Between a pool cleaner's head and its hose we need a tube that turns with the hose. Zero is the top face of the bearing's upper race, bore 35.8 mm with a 0.4 mm chamfer, on which the tube thrusts; up is toward the hose.

- Guide bush: from -20.4 to -5.6, bore 35.3 widening to 35.7 mm.
- Thrust washer: 3 mm thick, bore 38.8, stopped by the nut at 6.4. Keep 0.6 mm of end play. The room round it is 48.4 mm across.
- Nut's lip: bore 38.8, from 30.2 to 36.2. Nut and washer go on from the hose end.
- Hose cuff: 37.8 mm at 126.7, tapering to 36.8 at 147.2. Below 126.7 it has a 37 mm lip.
- A fixed tube runs inside, 27 mm across, with 28.4 mm lugs from 113 to 122. Water must pass between the two.

Suction pushes it in with 40 N; hauling pulls it out with 100 N. Sun, sand, chlorine. We need 60,000 a year.

Everything above the thrust flange must slip through 38.8 mm bores. The journal is therefore the largest diameter there, at 38.4 mm, and the spigot is 38 mm. ASA takes the sun; the tube is injection moulded.

The flange is 2.8 mm thick, which leaves the 0.6 mm of end play. Under 100 N its root shears at 100 / (2π × 17.5 × 2.8) = 0.3 MPa. Below the spigot a 35° shoulder drops to the 35 mm shank, and the cuff's lip catches behind it.

The tail runs in the bush with 0.15 mm all round. A seam would rub there, so a one-piece sleeve in the mould forms it. The journal's seams lie on two flats 0.2 mm deep, clear of the nut's lip.

The bore narrows from 31.8 to 29 mm, just past the lugs, then opens again. It guides the lugs and leaves the gap open, and both cores can draw.

The part in CadQuery (millimetres):

```python
"""Outer tube. z runs up toward the hose; the brief's zero lies at TUBE_FLANGE_S, z = 191.77."""

import math
import cadquery as cq

NECK_S = (166.5, 181)
NECK_TOP_S = NECK_S[1]
NUT_TOP_S = 228
NUT_LIP_S = 222
SWIVEL_PLAY = 0.2
BALL_D = 3.969
TRACK_DEEP = 0.45
BEARING_R = (18, 23.9)
HEAD_THICK = 2
RACE_THICK = 3.2
TUBE_RACE_THICK = 2.5
TUBE_FLANGE_R = BEARING_R[1] - 0.5
TUBE_FLANGE_THICK = 2.8
RACE_S = NECK_TOP_S + HEAD_THICK
RACE_SEAT_S = RACE_S + RACE_THICK
BALL_S = RACE_SEAT_S - TRACK_DEEP + BALL_D / 2
TUBE_RACE_S = BALL_S + BALL_D / 2 - TRACK_DEEP
TUBE_FLANGE_S = TUBE_RACE_S + TUBE_RACE_THICK
THRUST_WASHER_S = TUBE_FLANGE_S + TUBE_FLANGE_THICK
TUBE_R, JOURNAL_R, TUBE_S, SEAM_FLAT = 17.5, 19.2, (172.5, 339), 0.2
TAIL = ((TUBE_R, TUBE_S[0]), (TUBE_R + 0.25, TUBE_FLANGE_S))
TUBE_BORE = ((15.9, TUBE_S[0]), (14.5, 316), (16.1, 321), (16.4, TUBE_S[1]))
SPIGOT_R = (19, 18.5)
SPIGOT_S = 318.5
SHOULDER_ANGLE = 35


def ring(radius, height):
    """Picks the circular edge of that radius at that height."""
    return lambda e: abs(e.radius() - radius) < 1e-3 and abs(e.startPoint().z - height) < 1e-3


low, high = TUBE_S
rim = TUBE_FLANGE_R
shoulder = SPIGOT_S - (SPIGOT_R[0] - TUBE_R) / math.tan(math.radians(SHOULDER_ANGLE))
tube = (
    cq.Workplane("XZ")
    .polyline([
        (TUBE_R - 0.5, low), (TUBE_R, low + 1), TAIL[1], (rim, TUBE_FLANGE_S),
        (rim, THRUST_WASHER_S - 0.2), (JOURNAL_R + SWIVEL_PLAY, THRUST_WASHER_S), (TUBE_R, THRUST_WASHER_S + 0.1),
        (TUBE_R, NUT_LIP_S - 1), (JOURNAL_R, NUT_LIP_S + 1), (JOURNAL_R, NUT_TOP_S - 1.5), (TUBE_R, NUT_TOP_S - 0.7),
        (TUBE_R, shoulder), (SPIGOT_R[0], SPIGOT_S), (SPIGOT_R[1], high - 1), (SPIGOT_R[1] - 0.5, high),  # spigot for the 38 mm hose's cuff
        *reversed(TUBE_BORE),
    ])
    .close()
    .revolve(360, (0, 0, 0), (0, 1, 0))
)
tube = tube.edges("%CIRCLE").filter(ring(*TAIL[1])).fillet(0.4)
tube = tube.edges("%CIRCLE").filter(ring(TUBE_R, THRUST_WASHER_S + 0.1)).fillet(0.6)

# The tail has no mould seam; on the journal it lies on two flats, clear of the nut's lip
flat_x = JOURNAL_R - SEAM_FLAT + 0.5
flats = (
    cq.Workplane("XY", origin=(0, 0, NUT_LIP_S))
    .pushPoints([(flat_x, 0), (-flat_x, 0)])
    .box(1, 10, NUT_TOP_S - NUT_LIP_S, centered=(True, True, False))
)

result = tube.cut(flats)
```
